In each front corner of a rover's deck, the nose plate meets a side plate at a right angle. This part joins the two from inside and props the lid's corner.
- Datum: the lid's underside, measured downward. The sloping floor comes up to 77 mm below it.
- Side screws, M3 x 10, pass 4.6 mm of sheet at 3.7 and 70.7 mm down.
- Nose screws, M3 x 8, pass 2.3 mm of sheet at 14.7, 38.7 and 61.7 mm down.
- Both rows lie 6 mm in from the other plate's inner face.
- Nobody can hold a nut behind it.
- Load: a hand's 150 N on the lid's corner, and a nose plate with about 0.2 kg of cameras.
- The same part should serve left and right. Eight a year.

Two plates at a right angle, with screw lines 6 mm in from each, suit a 12 mm square bar: both rows run down its middle. I saw it from 6061 bar, then drill and tap it in a jig.

It is 75.7 mm long. The top meets the lid and the foot stays more than 1 mm above the floor, so the bar can't jam between them. Since the foot hangs free, a hand's 150 N leaves the bar through its five screws, about 30 N each.

Five M3 threads go right through, two one way and three across. The screws reach 5.4 and 5.7 mm into the metal, nearly two diameters. The nearest crossing holes are 9 mm apart, so 6 mm of metal stays between them. Through threads are easy to clear of chips, and they let the same bar be turned round for the other corner.

CAD program (build123d, mm):

```python
"""Nose post, laid along x: x is the height above the ground, and the lid's underside is x = 372.72."""

import math
from build123d import *

SKIN = 2.28
BAR = 12
DECK_TOP = 375
LID_Z = DECK_TOP - SKIN
POST = (297, LID_Z)
POST_SCREW_Z = (311, 334, 358)
WING_SCREW_Z = 369
WING_POST_Z = 302


def holes(plane, points, d, depth):
    """Holes from a plane into the metal on its positive side (on the other, if depth is negative)."""
    add([Solid.make_cylinder(d / 2, abs(depth), Plane(plane.from_local_coords(p), z_dir=plane.z_dir * math.copysign(1, depth))) for p in points], mode=Mode.SUBTRACT)


def block(x, y, z, mode=Mode.ADD):
    """A box between (from, to) along each axis."""
    with Locations((sum(x) / 2, sum(y) / 2, sum(z) / 2)):
        Box(abs(x[1] - x[0]), abs(y[1] - y[0]), abs(z[1] - z[0]), mode=mode)


def at_z(z):
    return Plane.XY.offset(z)


def at_y(y):
    """Points on it are (x, z); it looks to -y."""
    return Plane.XZ.offset(-y)


span = POST
upright = (WING_POST_Z, WING_SCREW_Z)
across = [(z, 0) for z in POST_SCREW_Z]
size = 3

with BuildPart() as bar:
    block(span, (-BAR / 2, BAR / 2), (-BAR / 2, BAR / 2))
    holes(at_z(-BAR / 2), [(x, 0) for x in upright], size, BAR)
    holes(at_y(BAR / 2), across, 3, BAR)

result = bar.part
```
